Each of a robot's three large gearboxes has one of these wheels, driven by the motor's pinion and sitting on a 15 mm shaft with a 5 × 5 × 12 mm key; with 1,200 robots a year, 3,600 are needed. Along the shaft, measured from the shoulder that the wheel rests on, the motor pinion's teeth lie from 1 to 13 mm and a ball bearing begins at 16 mm, while a neighbouring gear 121.5 mm across, on a shaft 68.75 mm away, ends 2 mm behind the shoulder. The pinion has 33 teeth of module 1, shifted outward by 0.3 module, at 62.5 mm centres. The wheel passes 21 Nm at peak, turns at about 890 rpm, and runs in oil.

At 62.5 mm centres and module 1, a 33-tooth pinion needs a 92-tooth wheel. The pinion is shifted outward, so this wheel is shifted inward by the same 0.3 module; the centre distance stays plain and a stock hob cuts it. Its outside diameter is 93.4 mm.

The tooth force is 21 / 0.046 = 460 N. On a 10 mm face that gives a root stress of about 4.2 × 460 / 10 = 190 MPa, which is mild for case-hardened 16MnCr5. The pinion is wider than the face, so the full width stays in mesh.

The hub is 14 mm long, to cover the 12 mm key, and 30 mm across, which leaves 5.3 mm over the keyway. The teeth start 2 mm from the hub's inner end and so pass the neighbouring gear with 4 mm to spare.

The wheel is turned, broached, hobbed and hardened. The bore is then ground, for a press fit on the shaft, and last the flanks are lapped together with the motor pinion's.

The part in FreeCAD (millimetres):

```python
"""First wheel. The shoulder that it rests on is at z = 160, and the ball bearing lies toward +z."""

import math
import FreeCAD as App
import Part
from FreeCAD import Vector

LEAD_IN = 0.5

module = 1
count = 92
shift = -0.3
wheel_d = module * (count + 2 + 2 * shift)
BACKLASH = 0.02  # off each tooth, in modules, which clears what hardening leaves; the flanks are lapped in pairs, and not ground
FIRST_TEETH = (162, 172)
FIRST_HUB = (160, 174)
hub_d = 30

# Key
shaft = 15
width = 5
height = 5
depth = 3
floor = shaft / 2 - depth
roof = floor + height + 0.2


def polar(radius, angle, z):
    return Vector(radius * math.cos(math.radians(angle)), radius * math.sin(math.radians(angle)), z)


def spun(points):
    """A solid of revolution about z through (radius, z)."""
    corners = [Vector(r, 0, z) for r, z in points]
    face = Part.Face(Part.makePolygon(corners + corners[:1]))
    return face.revolve(Vector(0, 0, 0), Vector(0, 0, 1), 360)


def half_tooth(module, count, radius, pressure, shift=0):
    """Half the angle that an involute tooth spans at a radius."""
    base = module * count / 2 * math.cos(math.radians(pressure))
    involute = lambda a: math.tan(a) - a
    thickness = math.pi / 2 + 2 * shift * math.tan(math.radians(pressure)) - BACKLASH
    return math.degrees(thickness / count + involute(math.radians(pressure)) - involute(math.acos(min(1, base / radius))))


def spur_teeth(module, count, z0, z1, shift=0):
    """The gaps of a 20 degree spur gear; a tooth stands on +x. A flank is one arc."""
    pitch = module * count / 2
    root, tip = pitch + (shift - 1.25) * module, pitch + (shift + 1.05) * module
    radii = [root, (root + tip) / 2, tip]
    a = [polar(r, half_tooth(module, count, r, 20, shift), z0) for r in radii]
    b = [polar(r, 360 / count - half_tooth(module, count, r, 20, shift), z0) for r in radii]
    edges = [
        Part.Arc(a[0], a[1], a[2]).toShape(),
        Part.Arc(a[2], polar(tip + module / 2, 180 / count, z0), b[2]).toShape(),
        Part.Arc(b[2], b[1], b[0]).toShape(),
        Part.LineSegment(b[0], a[0]).toShape(),
    ]
    gap = Part.Face(Part.Wire(edges)).extrude(Vector(0, 0, z1 - z0))
    return [gap.rotated(Vector(0, 0, 0), Vector(0, 0, 1), 360 * k / count) for k in range(count)]


# The outside upward, then the bore downward, with the outer corners chamfered
blank = spun([
    (hub_d / 2 - LEAD_IN, FIRST_HUB[0]),
    (hub_d / 2, FIRST_HUB[0] + LEAD_IN),
    (hub_d / 2, FIRST_TEETH[0]),
    (wheel_d / 2 - LEAD_IN, FIRST_TEETH[0]),
    (wheel_d / 2, FIRST_TEETH[0] + LEAD_IN),
    (wheel_d / 2, FIRST_TEETH[1] - LEAD_IN),
    (wheel_d / 2 - LEAD_IN, FIRST_TEETH[1]),
    (hub_d / 2, FIRST_TEETH[1]),
    (hub_d / 2, FIRST_HUB[1] - LEAD_IN),
    (hub_d / 2 - LEAD_IN, FIRST_HUB[1]),
    (shaft / 2 + LEAD_IN, FIRST_HUB[1]),
    (shaft / 2, FIRST_HUB[1] - LEAD_IN),
    (shaft / 2, FIRST_HUB[0] + LEAD_IN),
    (shaft / 2 + LEAD_IN, FIRST_HUB[0]),
])
# Half a tooth round, so that the seam of the rim falls in a gap
blank = blank.rotated(Vector(0, 0, 0), Vector(0, 0, 1), 180 / count)

keyway = Part.makeBox(roof, width, 600, Vector(0, -width / 2, -300))
wheel = blank.cut(keyway)
wheel = wheel.cut(spur_teeth(module, count, *FIRST_TEETH, shift))

result = wheel
Part.show(result)
```
